Two folding propeller blades are carried by this hub on a motor that turns at up to 3,900 rpm. The motor offers a flat seat of 18 mm diameter, a 4 mm shaft standing 8.8 mm out of it, and two M2.5 threads, 4.5 mm deep, 6 mm either side of the axis. In line with these, the blades pivot 16 mm from the axis; each root is 3 mm thick and 12 mm wide with a 4.25 mm hole, and needs 5.3 mm of height with its washers, under a 1.5 mm plate that closes the top and is screwed down at the pivots. A blade pulls outward with about 170 N, must swing from straight out to folded either way and stop there, and the yearly need is 480 hubs.

I mill the hub in one piece from 7075-T6 flat bar, with the pivots as 4 mm posts on a 2.2 mm base. Separate pins would need fits of their own. Even if a post stood free, 170 N acting 2.3 mm above the base would bend it with only 73 MPa, and the top plate supports it as well. Each post is tapped M2.5 for that plate.

Between the posts stands a block 7.5 mm high, which sets the blades' 5.3 mm of room. Its ends lie 0.2 mm from the blade roots, so a blade turns freely until the flat side of its root meets the block, about 2° past folded.

A 4.05 mm bore centres the hub on the shaft. Two screws go down through the block, and their heads are sunk 3.7 mm, below the top plate.

CAD program (OpenSCAD, mm):

```openscad
// Blade hub.

$fn = 96;

CLAMP_SPOT = 5;
SHAFT_D = 4;
PROP_SCREW = 6;
PIVOT_Y = 16;
CLAMP_W = 10;
CLAMP_T = 2.2;
ROOT_R = 6;
ROOT_T = 3;
STOP_PLAY = 0.2;
PIVOT_D = 4;
WASHER_T = 0.8;
WAVE_GAP = 0.7;
CLAMP_GAP = ROOT_T + 2 * WASHER_T + WAVE_GAP;
HUB_SCREW_SINK = 3.7;
CLEAR_2_5 = 2.9;
SLIP = 0.05;

HUB_T = CLAMP_T + CLAMP_GAP;
eps = 0.01;

module clamp_outline() {
    hull()
        for (y = [PIVOT_Y, -PIVOT_Y])
            translate([0, y]) circle(d = CLAMP_W);
}

// The block between the blades, which stops them folded.
module stop_outline() {
    square([CLAMP_W, 2 * (PIVOT_Y - ROOT_R - STOP_PLAY)], center = true);
}

module through_hole(d) {
    translate([0, 0, -eps]) cylinder(d = d, h = HUB_T + 2 * eps);
}

module hub() {
    difference() {
        union() {
            linear_extrude(CLAMP_T) clamp_outline();
            linear_extrude(HUB_T) stop_outline();
            for (y = [PIVOT_Y, -PIVOT_Y])
                translate([0, y, 0]) cylinder(d = PIVOT_D, h = HUB_T);
        }
        through_hole(SHAFT_D + SLIP);
        for (y = [PROP_SCREW, -PROP_SCREW])
            translate([0, y, 0]) {
                through_hole(CLEAR_2_5);
                translate([0, 0, HUB_T - HUB_SCREW_SINK])
                    cylinder(d = CLAMP_SPOT, h = HUB_SCREW_SINK + eps);
            }
        for (y = [PIVOT_Y, -PIVOT_Y])
            translate([0, y, 0]) through_hole(2.5);
    }
}

hub();
```
